Two of these trays cover the tub of a rolling tool chest, and each carries 5 kg of small parts out to the side on links; 200,000 are needed a year. From the floor under the chest's middle (x outward, y across, z up, mm), link eyes of 10 mm bore turn on it at x 64.8 and 150.8, z 388.8, backs at y ±164; it sits on a rim at z 318 that reaches x 309 and y ±160, with inner faces at y ±136 that the latches pull inward, and when open its inner wall, near x 8, lands on two rests. Its lid turns on 4 mm pins at x 295, z 394, snaps in at x 55, y ±148, and bears on it at z 373 beside the middle, out to y ±168, with up to 180 N a side; an identical tray, turned round, meets it at x 0, and rain entering that seam must stay out of the tub.

I mould the tray in PP with 2 mm walls, with side slides for the pivot bosses and the hinge pins' seats. Three cells, each 273 x 91 mm and 76 mm deep, have guides for a divider halfway.

The skirt's mouth flares at 14 degrees, so a tray that arrives a little sideways finds the rim. Under the floor, three thin ribs a side drop inside the rim with 0.6 mm to spare and stop the tub's wall when the latch draws it in; their lower corners are cut back to lead them past a bowed wall. Hollow posts beside the middle take the latch's force down to the rim.

An 8 mm high gutter on the inner wall lies under half of the seam and drains outside the rim. The twin tray's gutter covers the other half. Both end in a 30 degree slant, because square ends would catch as the trays close past each other. But each slant keeps 0.6 mm back from the middle, so a slot of 2 x 0.6 x cos 30° = 1.0 mm stays open between them, and rain would drip through it into the tub. Two identical ends can't cover the point about which they are turned, whatever their shape. So one tray of each pair gets a pad of soft closed-cell foam at assembly, 13 x 8 mm and 2 mm thick, stuck on its gutter's slanted end; the other gutter squeezes it to 1 mm, which shuts the slot. The pad's adhesive is one made for PP, because ordinary ones hardly hold on it and each closing rubs the pad.

The part in CadQuery (millimetres):

```python
"""Tray."""

from math import cos, dist, radians, sin, tan
import cadquery as cq

DRAFT = 0.6
SIDES = (-1, 1)
FAR = 500  # anywhere beyond a piece
PIN_PLAY = 0.1  # all round a steel pin in a moulded seat
TUB_WALL = 2.5
TUB_Y = 138.5
RIM_LOW = 290
RIM_Z = 318
GRILLE_PITCH = 11.6
SPRUE_PAD_R = 20
LINK_L, LINK_ANGLE, LINK_PITCH, PIVOT_X, PIVOT_Z = 186, 46, 86, 280, 255
REACH, RISE = LINK_L * cos(radians(LINK_ANGLE)), LINK_L * sin(radians(LINK_ANGLE))
TUB_PIVOTS = [(PIVOT_X, PIVOT_Z), (PIVOT_X - LINK_PITCH, PIVOT_Z)]
TRAY_PIVOTS = [(x - REACH, z + RISE) for x, z in TUB_PIVOTS]
EYE_R = 14
EYE_WALL = 2.2
LINK_Y = 172
LINK_BACK = 8
BOSS_PLAY = 0.15
BOSS_Y = LINK_Y - LINK_BACK - BOSS_PLAY
SPIGOT_Y = 173
SPIGOT_D = 9.7
PILOT_D = 3.2
WALL = 2
GAP = 1  # from the chest's middle
SKIRT_Z, BAND_Z, LEDGE_Z, TOP_Z = 313, 341, 388, 410
SKIRT_Y, BAND_Y, SIDE_Y = 163, 159, 155
SKIRT_X, BAND_X, END_X, BLOCK_X, BEVEL = 315, 311, 300.5, 307, 18
BUMPER, BUMPER_W, GRILLE_Y = 3, 24, 51
FRONT_X, BIN_X, BIN_Y, BIN_FLOOR, BIN_TOP = 7, 284, 139.3, 319, 397
GUTTER_X, GUTTER_Z, GUTTER_H = -5.6, 355, 8
GUTTER_WALL, GUTTER_PLAY, GUTTER_SCARF, GUTTER_LEAD = 1.6, 0.6, 30, 4  # slanted ends let a closing tray's gutter pass the other tray
CELL_YS, CELL_W, DIVIDER_X, DIVIDER_T, GUIDE_H = (-92, 0, 92), 90.7, 145, 1.8, 30
POST_X, POST_Y, POST_Z = 31, 168, 373
LOCATOR_XS, LOCATOR_Y, LOCATOR_L, LOCATOR_T, LOCATOR_LEAD = (14, 22, 30), TUB_Y - TUB_WALL - 0.6, 16, 1.6, (3, 3.5)
HOOD_X, HOOD_Y, HOOD_R, MOULDING_Z = 45, 178, 19, 366
HINGE_X, HINGE_Z, HINGE_D, KNUCKLE_R = 295, 394, 4, 5
BLOCK_YS, BLOCK_W, RECESS_END_Y, HINGE_END_Y, HINGE_LUG = (59, 102), 22, 128, 133, 3.2
HINGE_HEAD_R = 2.5
HINGE_GRIP = 0.06
LID_Y = 148
SLOPE_X = 268
FINGER_Z = 390.3
PASSAGE_W = 14
NECK_RIB_YS = (4, 14, 30, 42, 73, 88, 116, 123, 130)
NECK_RIB_Z = 391
CATCH_X = 55
CATCH_W = 14
KEEPER_Y = LID_Y + 0.3


def place(axis, u, v, w):
    """The point (u, v) of an outline, at w along the axis."""
    return cq.Vector(*{"x": (w, u, v), "y": (u, w, v), "z": (u, v, w)}[axis])


def grown(outline, amount):
    """An outline with each side moved outward and its corners kept sharp."""
    sides = list(zip(outline, outline[1:] + outline[:1]))
    if sum(a[0] * b[1] - b[0] * a[1] for a, b in sides) < 0:
        amount = -amount
    normals = [((b[1] - a[1]) / dist(a, b), (a[0] - b[0]) / dist(a, b)) for a, b in sides]
    points = []
    for i, (u, v) in enumerate(outline):
        (mu, mv), (nu, nv) = normals[i - 1], normals[i]
        reach = amount / (1 + mu * nu + mv * nv)
        points.append((u + reach * (mu + nu), v + reach * (mv + nv)))
    return points


def prism(axis, outlines, start, end, angle=DRAFT, grow=0):
    """Extrudes an outline, or a tuple of them, in (y, z), (x, z) or (x, y) along x, y or z. It narrows from start to end by the draft angle."""
    inset = abs(end - start) * tan(radians(angle))
    solids = []
    for outline in outlines if isinstance(outlines, tuple) else (outlines,):
        first = [place(axis, u, v, start) for u, v in grown(outline, grow)]
        last = [place(axis, u, v, end) for u, v in grown(outline, grow - inset)]
        loops = [first, last] + [[first[i - 1], first[i], last[i], last[i - 1]] for i in range(len(first))]
        faces = [cq.Face.makeFromWires(cq.Wire.makePolygon(loop, close=True)) for loop in loops]
        solids.append(cq.Solid.makeSolid(cq.Shell.makeShell(faces)))
    return cq.Workplane().newObject(solids).combine()


def pegs(axis, centres, r, start, end, angle=DRAFT):
    """Round prisms"""
    height, way = abs(end - start), place(axis, 0, 0, end - start)
    solids = []
    for u, v in centres:
        foot = place(axis, u, v, start)
        if angle:
            solids.append(cq.Solid.makeCone(r, r - height * tan(radians(angle)), height, foot, way))
        else:
            solids.append(cq.Solid.makeCylinder(r, height, foot, way))
    return cq.Workplane().newObject(solids).combine()


def rect(u0, u1, v0, v1):
    return [(u0, v0), (u1, v0), (u1, v1), (u0, v1)]


def span(middle, width):
    return middle - width / 2, middle + width / 2


def about_v(half):
    return half + [(u, -v) for u, v in reversed(half)]


def both_sides(part):
    return part.mirror("XZ", union=True)


def pivot_boss(x, z, root):
    """A ribbed hollow boss that ends in the spigot on which a link turns."""
    centre = [(0, 0)]
    spokes = tuple(
        [(u * cos(a) - v * sin(a), u * sin(a) + v * cos(a)) for u, v in rect(0, EYE_R, *span(0, 1.6))]
        for a in (radians(0), radians(120), radians(240))
    )
    cells = (
        pegs("y", centre, EYE_R - EYE_WALL, BOSS_Y, root + WALL)
        .cut(pegs("y", centre, SPIGOT_D / 2, BOSS_Y, root + WALL, -DRAFT))
        .cut(prism("y", spokes, BOSS_Y, root + WALL, -DRAFT))
    )
    return (
        pegs("y", centre, EYE_R + (BOSS_Y - root) * tan(radians(DRAFT)), root, BOSS_Y)
        .cut(cells)
        .union(pegs("y", centre, SPIGOT_D / 2, BOSS_Y, SPIGOT_Y, 0))
        .translate((x, 0, z))
    )


def pilot_holes(pivots, depth):
    """For the pivot screws"""
    return pegs("y", pivots, PILOT_D / 2, SPIGOT_Y, SPIGOT_Y - depth, 0.5)


def knuckle_spans(end):
    """The stretches of y between the tray's hinge blocks."""
    edges = [edge for y in BLOCK_YS for edge in span(y, BLOCK_W)] + [end]
    edges = sorted(edges + [-y for y in edges])
    return list(zip(edges[::2], edges[1::2]))


def tray_shell(t):
    """The tray's outer wall with its band, skirt, posts and hinge blocks, or with t = WALL the room behind them."""
    def banded(x, y):
        tip, flank = x + BUMPER, y - BEVEL - BUMPER_W
        return about_v([(-10, y), (tip - BEVEL, y), (tip, y - BEVEL), (tip, flank), (x, flank - BUMPER), (x, GRILLE_Y + 2), (x - 2, GRILLE_Y)])

    shell = prism("z", about_v([(-10, SIDE_Y), (BLOCK_X + 0.5 - BEVEL, SIDE_Y), (BLOCK_X + 0.5, SIDE_Y - BEVEL)]), SKIRT_Z, LEDGE_Z - t if t else TOP_Z, grow=-t)
    shell = shell.cut(prism("z", tuple(rect(END_X, FAR, *ys) for ys in knuckle_spans(RECESS_END_Y)), TOP_Z + 1, SKIRT_Z, grow=t))
    shell = shell.union(prism("z", banded(SKIRT_X, SKIRT_Y), SKIRT_Z, RIM_Z + WALL - t, grow=-t))
    if t:  # the skirt's mouth is flared, to find the rim
        shell = shell.union(prism("z", banded(SKIRT_X, SKIRT_Y), SKIRT_Z, RIM_Z, 14, grow=-t / 2))
    else:
        shell = shell.union(prism("z", banded(SKIRT_X, SKIRT_Y), RIM_Z + WALL, RIM_Z + 2 * WALL, 60, grow=-(RIM_Z + WALL - SKIRT_Z) * tan(radians(DRAFT))))
    return (
        shell
        .union(prism("z", banded(BAND_X, BAND_Y), SKIRT_Z, BAND_Z - t, grow=-t))
        .union(prism("z", banded(BAND_X, BAND_Y), BAND_Z - t, BAND_Z - t + 2.5, 55, grow=-t - (BAND_Z - t - SKIRT_Z) * tan(radians(DRAFT))))
        .union(prism("z", rect(-10, POST_X, -POST_Y, POST_Y), SKIRT_Z, POST_Z - t, grow=-t))
    )


def tray_from_below():
    """The room between the outer wall and the bin, under the gutter and in the hinge blocks"""
    hollow = (
        tray_shell(WALL)
        .cut(prism("z", rect(FRONT_X, BIN_X, -BIN_Y, BIN_Y), LEDGE_Z, BIN_FLOOR))
        .cut(prism("z", rect(-FAR, POST_X + 3.5, -FAR, FAR), TOP_Z, POST_Z - WALL))
    )
    for start, end in ((-FAR, TOP_Z), (FRONT_X - 0.4, RIM_Z)):  # the inner wall
        hollow = hollow.cut(prism("z", rect(start, FRONT_X + WALL + 0.4, -FAR, FAR), GUTTER_Z, end, -DRAFT if end > GUTTER_Z else DRAFT))
    hollow = hollow.cut(pegs("z", [(BIN_X / 2, 0)], SPRUE_PAD_R, BIN_FLOOR + WALL, SKIRT_Z, 30))
    r, mouth = HINGE_D / 2 + PIN_PLAY, LEDGE_Z - 3
    flare = r + (HINGE_Z - mouth) * tan(radians(1))
    for y in (side * y for y in BLOCK_YS for side in SIDES):
        # a round-ended notch that opens downward
        notch = (
            cq.Workplane("XZ", origin=(0, y + (BLOCK_W + 1) / 2, 0))
            .moveTo(HINGE_X - r, HINGE_Z)
            .threePointArc((HINGE_X, HINGE_Z + r), (HINGE_X + r, HINGE_Z))
            .lineTo(HINGE_X + flare, mouth)
            .lineTo(HINGE_X - flare, mouth)
            .close()
            .extrude(BLOCK_W + 1)
        )
        hollow = hollow.union(
            prism("z", rect(HINGE_X + HINGE_D / 2 + WALL + 0.2, BLOCK_X - 2.5, *span(y, BLOCK_W - 2 * WALL)), mouth, HINGE_Z + KNUCKLE_R - WALL)
        ).union(notch)
    return hollow


def tray_cells():
    """Three cells, each with guides for a divider and slots for the lid's ribs and nose"""
    floor = BIN_FLOOR + WALL
    guides = [rect(*span(x, 2), *span(edge, 7.6)) for x in span(DIVIDER_X, DIVIDER_T + 2.3) for y in CELL_YS for edge in span(y, CELL_W)]
    return (
        prism("z", tuple(rect(FRONT_X + WALL, BIN_X - WALL, *span(y, CELL_W)) for y in CELL_YS), BIN_TOP, floor)
        .cut(prism("z", tuple(guides), floor, floor + GUIDE_H))
        .union(pegs("z", [(BIN_X / 2, 0)], SPRUE_PAD_R - WALL, floor, SKIRT_Z + WALL, 30))
        .union(prism("z", tuple(rect(BIN_X - WALL - 1, BIN_X + 1, *span(side * y, 3.4)) for y in NECK_RIB_YS + BLOCK_YS for side in SIDES), BIN_TOP, NECK_RIB_Z - 0.7))
        .union(prism("z", rect(0, FRONT_X + WALL + 1, *span(0, PASSAGE_W + 2 * WALL + 3)), BIN_TOP, FINGER_Z - WALL - 0.5))
    )


def hexagon(u, v, r):
    return [(u + r * sin(radians(a)), v + r * cos(radians(a))) for a in range(0, 360, 60)]


def hinge_holes():
    """The seat in which a hinge pin's knurl bites, and the window through which it is pushed in."""
    return prism("y", hexagon(HINGE_X, HINGE_Z, HINGE_HEAD_R + 1), SIDE_Y, HINGE_END_Y + HINGE_LUG + 0.3).union(
        pegs("y", [(HINGE_X, HINGE_Z)], (HINGE_D - HINGE_GRIP) / 2, SIDE_Y, HINGE_END_Y - 0.5, 0)
    )


(outer_x, pivot_z), (inner_x, _) = TRAY_PIVOTS
lean, root, roof, lug = radians(LINK_ANGLE), SIDE_Y - 1.5, pivot_z + HOOD_R, HINGE_END_Y + HINGE_LUG
knee = outer_x + HOOD_R * tan(lean / 2)


def hood(start, end, grow):
    """A roof over the pivots, running on as a rib beside the outer link"""
    r, corner = HOOD_R + grow, HOOD_R / 2 + grow
    foot = outer_x + r * sin(lean) + (pivot_z + r * cos(lean) - RIM_LOW) / tan(lean)
    return (
        cq.Workplane("XZ", origin=(0, start, 0))
        .moveTo(HOOD_X - grow, RIM_LOW)
        .lineTo(HOOD_X - grow, roof + grow - corner)
        .tangentArcPoint((corner, corner))
        .lineTo(outer_x, roof + grow)
        .tangentArcPoint((r * sin(lean), r * cos(lean) - r))
        .lineTo(foot, RIM_LOW)
        .close()
        .extrude(start - end, taper=DRAFT)
    )


side = (
    hood(root, HOOD_Y, 0.3)
    .union(pegs("y", [(x, roof - EYE_R + 2) for x, _ in TRAY_PIVOTS], EYE_R, root, POST_Y))  # humps over the pivots
    .cut(hood(HOOD_Y, root, -WALL))
    .intersect(prism("x", [(0, RIM_Z + 1), (SKIRT_Y - 0.5, RIM_Z + 1), (POST_Y, pivot_z), (HOOD_Y + 1, pivot_z + 10), (HOOD_Y + 1, FAR), (0, FAR)], 0, FAR, 0))
)
for x, z in TRAY_PIVOTS:
    side = side.union(pivot_boss(x, z, root - 1))
side = side.union(
    prism("y", (rect(inner_x + EYE_R - 1, outer_x - EYE_R + 1, *span(pivot_z, WALL)), rect(*span((inner_x + outer_x) / 2, WALL), pivot_z, roof - 1)), root, BOSS_Y - 1)
).union(prism("y", rect(HOOD_X + 1, knee + (roof - MOULDING_Z) / tan(lean) - 2, *span(MOULDING_Z, WALL)), root, BAND_Y - 1, 5))

grille = (
    prism("z", tuple(rect(END_X - 0.5, END_X + 5, *span(k * GRILLE_PITCH, 3)) for k in range(-3, 4)), BAND_Z, LEDGE_Z - 1)
    .cut(prism("y", [(END_X, LEDGE_Z), (BLOCK_X, LEDGE_Z - 8), (BLOCK_X, LEDGE_Z)], -GRILLE_Y, GRILLE_Y, 0))
    .union(prism("y", [(BAND_X - 3, RIM_Z + 1), (BAND_X, RIM_Z + 1), (BAND_X - 0.5, RIM_Z + 7), (BAND_X - 3, RIM_Z + 8)], 3 - GRILLE_Y, GRILLE_Y - 3, 0))
)

chase, slant = POST_Y - WALL - (GUTTER_Z - SKIRT_Z) * tan(radians(DRAFT)), tan(radians(GUTTER_SCARF))
# each tray's gutter lies under one half of the gap between the lids, and drains outside the rim
# a foam pad, stuck on the slanted end of one tray in each pair, shuts the slot that GUTTER_PLAY leaves
spout, dam, trough = chase - 1.5, GUTTER_PLAY + GUTTER_WALL / cos(radians(GUTTER_SCARF)), (GUTTER_X + GUTTER_WALL, FRONT_X - 0.3)
scarf = [(x, GUTTER_PLAY - x * slant) for x in (GUTTER_X, FRONT_X + 1)]
gutter = prism("z", scarf + [(FRONT_X + 1, spout), (GUTTER_X + GUTTER_LEAD, spout), (GUTTER_X, spout - GUTTER_LEAD * slant)], GUTTER_Z, GUTTER_Z + GUTTER_H).cut(
    prism("z", [(x, dam - x * slant) for x in trough] + [(x, chase) for x in reversed(trough)], GUTTER_Z + GUTTER_H, GUTTER_Z + WALL)
)

# ribs under the floor drop inside the tub's rim and hold it out against the latch's pull
locators = prism("z", tuple(rect(*span(x, LOCATOR_T), LOCATOR_Y - LOCATOR_L, LOCATOR_Y) for x in LOCATOR_XS), BIN_FLOOR, SKIRT_Z).cut(
    prism("x", [(LOCATOR_Y, SKIRT_Z), (LOCATOR_Y - LOCATOR_LEAD[0], SKIRT_Z), (LOCATOR_Y, SKIRT_Z + LOCATOR_LEAD[1])], 0, FAR, 0)
)

# the sides fall toward the hinge; the lid lies between them on a ledge, its ears on the posts
bay = [(-FAR, SIDE_Y - 3), (BLOCK_X - BEVEL - 1.5, SIDE_Y - 3), (HINGE_X + 8.5, lug + 0.6), (HINGE_X + 8.5, lug), (HINGE_X - 5, lug), (HINGE_X - 5, HINGE_END_Y), (FAR, HINGE_END_Y)]
tray = (
    tray_shell(0)
    .cut(prism("y", [(SLOPE_X, TOP_Z), (HINGE_X - 2, HINGE_Z + 5), (FAR, HINGE_Z + 5), (FAR, FAR), (SLOPE_X, FAR)], -FAR, FAR, 0))
    .cut(prism("z", (about_v(bay), rect(-FAR, HOOD_X, -FAR, FAR)), TOP_Z, LEDGE_Z))
    .cut(prism("z", tuple(rect(-FAR, POST_X + 1.5, s * BIN_Y, s * FAR) for s in SIDES), TOP_Z, POST_Z))
    .union(prism("z", tuple(rect(HINGE_X - KNUCKLE_R, BLOCK_X - 0.3, *span(s * y, BLOCK_W - 0.5)) for y in BLOCK_YS for s in SIDES), LEDGE_Z, HINGE_Z + KNUCKLE_R))
    .union(prism("z", rect(-10, BIN_X, -BIN_Y, BIN_Y), LEDGE_Z, BIN_TOP))
    .union(grille)
    .union(both_sides(side))
    .cut(prism("z", rect(-FAR, GAP, -FAR, FAR), SKIRT_Z, TOP_Z, -DRAFT))
    .cut(prism("z", rect(-FAR, FRONT_X - 0.4, -chase, chase), GUTTER_Z, TOP_Z, -DRAFT))
    .cut(prism("z", tuple(rect(*span(CATCH_X, CATCH_W + 4), s * (LID_Y - 5), s * KEEPER_Y) for s in SIDES), LEDGE_Z - WALL, LEDGE_Z, -DRAFT))  # for the lid's catches
    .cut(tray_from_below())
    .cut(tray_cells())
    .cut(both_sides(hinge_holes()))
    .cut(both_sides(pilot_holes(TRAY_PIVOTS, SPIGOT_Y - SIDE_Y + 1)))
    .union(gutter)
    .union(both_sides(locators))
)

result = tray
```
